Needed 400,000 times a year, this gear turns a drone's rotor shaft at up to 5,500 rpm with a peak torque of 0.010 N m, and also passes the rotor's lift of about 0.5 N to a bronze bush above it. Distances go down from that bush's lower face: the 2 mm shaft is knurled for the gear and ends in a head 3.2 mm across, whose upper face is at 6.2; the acetal pinion, with 9 teeth of module 0.4, 20° pressure angle and +0.45 profile shift, a tip radius of 2.33 and a root radius of 1.36, lies from 1.8 to 5.4 at a centre distance of 12.6 mm. The chamber has a radius of 13 mm and a floor at 7.9, and the air may be damp.

The centre distance asks for 2 × 12.6/0.4 − 9 = 54 teeth, a ratio of 6. PA6 is tough and runs well dry against an acetal pinion, but it swells in damp air. The tip radius is therefore 11.0 mm, which leaves 0.23 mm at the pinion's root where a swelling of 1% needs 0.11.

The teeth are 2.5 mm wide, inside the pinion's width. Between rim and hub a web of 0.9 mm with six 4.6 mm holes keeps the mass down.

The hub is 6.1 mm long. It sits on the shaft's head, and its top runs 0.1 mm under the bush and takes the lift there. The long 1.96 mm bore grips the knurl and keeps the gear square.

Three short ribs stand beside the hub under the web. The mould is gated on one of them, so no gate mark lies on the thrust face or under the shaft's head. Teeth, bore and thrust face are formed in the same mould half.

CAD program (CadQuery, mm):

```python
"""Main gear. The shaft's axis is z, which points up; the lower face of the bush, the brief's datum, is at z = 15.2."""

import math
import cadquery as cq

RIB_DRAFT = 0.6
GAP = 0.1
LEAD_IN = 0.3
TIGHT = 0.04
MODULE = 0.4
GEAR_TEETH = 54
SHIFT = 0.45
GEAR_TOOTH = (0.97, 1.45, 0.11)
GEAR_Z, GEAR_W, GEAR_WEB, GEAR_RIM_D, GEAR_HUB_D, GEAR_HUB_Z = 10.3, 2.5, 0.9, 18.2, 4.2, 9
GEAR_HOLE_D, GEAR_HOLE_R, GEAR_HOLES = 4.6, 6, 6
GEAR_RIBS = 3
GEAR_RIB_R = 3.5
BUSH_Z = 15.2
SHAFT_D = 2


def lean(height, draft=RIB_DRAFT):
    return abs(height) * math.tan(math.radians(draft))


def polar(radius, angle):
    return radius * math.cos(math.radians(angle)), radius * math.sin(math.radians(angle))


def rib(x0, x1, width, root, tip):
    """A rib that has the outline at its tip and widens toward its root."""
    spread = 2 * lean(tip - root)
    return (
        cq.Workplane("XY", origin=((x0 + x1) / 2, 0, root))
        .rect(x1 - x0 + spread, width + spread)
        .workplane(offset=tip - root)
        .rect(x1 - x0, width)
        .loft(ruled=True)
    )


def post(d, root, tip):
    """A boss or a cored hole that is d across at its tip and widens toward its root."""
    return cq.Workplane(
        obj=cq.Solid.makeCone(
            d / 2 + lean(tip - root), d / 2, abs(tip - root), cq.Vector(0, 0, root), cq.Vector(0, 0, tip - root)
        )
    )


def gear_outline(teeth, shift, addendum, dedendum, thinning, phase, z):
    """Involute teeth at 20 degrees, radial below the base circle; the middle of one lies at the angle phase."""
    pitch = MODULE * teeth / 2
    base, tip, root = pitch * math.cos(math.radians(20)), pitch + MODULE * (addendum + shift), pitch - MODULE * (dedendum - shift)
    thickness = MODULE * (math.pi / 2 + 2 * shift * math.tan(math.radians(20))) - thinning

    def involute(r):
        return math.sqrt(max((r / base) ** 2 - 1, 0)) - math.acos(min(base / r, 1))

    def half(r):
        return math.degrees(thickness / (2 * pitch) + involute(pitch) - involute(max(r, base)))

    def spot(r, way, middle):
        return polar(r, middle + way * half(r))

    flank = (base + tip) / 2
    outline = cq.Workplane("XY", origin=(0, 0, z)).moveTo(*spot(root, -1, phase))
    for k in range(teeth):
        middle = phase + k * 360 / teeth
        if k:
            outline = outline.lineTo(*spot(root, -1, middle))
        outline = (
            outline.lineTo(*spot(base, -1, middle))
            .threePointArc(spot(flank, -1, middle), spot(tip, -1, middle))
            .lineTo(*spot(tip, 1, middle))
            .threePointArc(spot(flank, 1, middle), spot(base, 1, middle))
            .lineTo(*spot(root, 1, middle))
        )
    return outline.close()


GEAR_HUB_TOP = BUSH_Z - GAP
GATE_ANGLE = 180 / GEAR_HOLES

web = GEAR_Z + (GEAR_W - GEAR_WEB) / 2
gear = (
    gear_outline(GEAR_TEETH, -SHIFT, *GEAR_TOOTH, 180 / GEAR_TEETH, GEAR_Z)
    .extrude(GEAR_W)
    .cut(post(GEAR_RIM_D, GEAR_Z, web))
    .cut(post(GEAR_RIM_D, GEAR_Z + GEAR_W, web + GEAR_WEB))
    .union(post(GEAR_HUB_D, web, GEAR_HUB_Z))
    .union(post(GEAR_HUB_D - 0.6, web, GEAR_HUB_TOP))
)

for k in range(GEAR_RIBS):  # one takes the gate, clear of the thrust face and of the shaft's head
    gear = gear.union(
        rib(1.5, GEAR_RIB_R, 1, web, GEAR_HUB_Z).rotate((0, 0, 0), (0, 0, 1), GATE_ANGLE + k * 360 / GEAR_RIBS)
    )

# holes in the web
gear = gear.cut(
    cq.Workplane("XY", origin=(0, 0, web))
    .polarArray(GEAR_HOLE_R, 0, 360, GEAR_HOLES)
    .circle(GEAR_HOLE_D / 2)
    .extrude(GEAR_WEB)
)

# bore for the shaft, with its lead-in
gear = gear.cut(
    cq.Workplane("XY", origin=(0, 0, GEAR_HUB_Z)).circle((SHAFT_D - TIGHT) / 2).extrude(GEAR_HUB_TOP - GEAR_HUB_Z)
)
gear = gear.faces("<Z").edges(cq.selectors.RadiusNthSelector(0)).chamfer(LEAD_IN + TIGHT / 2)

result = gear
```
